An infrared lamp and a detector face each other across a drone's gripper, and a strip that drops between them signals a catch. In full sun the detector is dazzled. Give both the same hood, so that from the tip of its lens each sees no more than about 15 degrees to either side of the ray.

Lamp and detector are alike: 3 mm across, with a lens 4.2 mm long in front of a flange 3.8 mm across and 1 mm thick. The wire legs leave to the rear.

Each hood is glued into a 4.9 mm bore, entered from outside. Distances outward from the finger's pivot line: the bore's outer face is at 9 mm, and the hood must stay between 0 and 16 mm, because parts swing past both ends. There is no load beyond vibration. Twenty a year.

Depth gives the shade. With the lens tip 8 mm behind the mouth of a 3.1 mm bore, the view is atan(1.55/8) = 11 degrees to either side.

The hood is 14.7 mm long and runs from 0.5 to 15.2 mm on the given scale. The front, 4.8 mm across, slides into the bore. A collar of 5.6 mm stops against the outer face at 9 mm, so both lamps end at the same depth without measuring. From the rear, a 4 mm counterbore 2.5 mm deep takes the flange and leaves room behind it for black potting, which closes the back against light.

The walls are only 0.8 to 0.85 mm at the bore and counterbore, so the material itself must stop infrared. Many plastics that look black let it through, so I use a resin filled with carbon black. Printed upright on the collar, the small tube needs no supports inside.

CAD program (OpenSCAD, mm):

```openscad
// Lamp hood. An opaque tube that lets the lamp or photodiode see only along the ray; z = 0 is its rear end, which is potted in black.

$fn = 96;
eps = 0.01;

HOOD_X = [0.5, 9, 15.2];  // mouth, shoulder and rear end
HOOD_D = 4.8;
HOOD_BORE = 3.1;
HOOD_COLLAR_D = 5.6;
LAMP_X = 12.7;

mouth = HOOD_X[0];
shoulder = HOOD_X[1];
rear = HOOD_X[2];
length = rear - mouth;
mouth_chamfer = 0.2;

module hood() {
    difference() {
        union() {
            rotate_extrude()
                polygon([
                    [0, 0],
                    [HOOD_D / 2, 0],
                    [HOOD_D / 2, length - mouth_chamfer],
                    [HOOD_D / 2 - mouth_chamfer, length],
                    [0, length]
                ]);
            cylinder(d = HOOD_COLLAR_D, h = rear - shoulder);
        }
        translate([0, 0, -eps])
            cylinder(d = HOOD_BORE, h = length + 2 * eps);
        translate([0, 0, -eps])
            cylinder(d = 4, h = rear - LAMP_X + eps);
    }
}

hood();
```
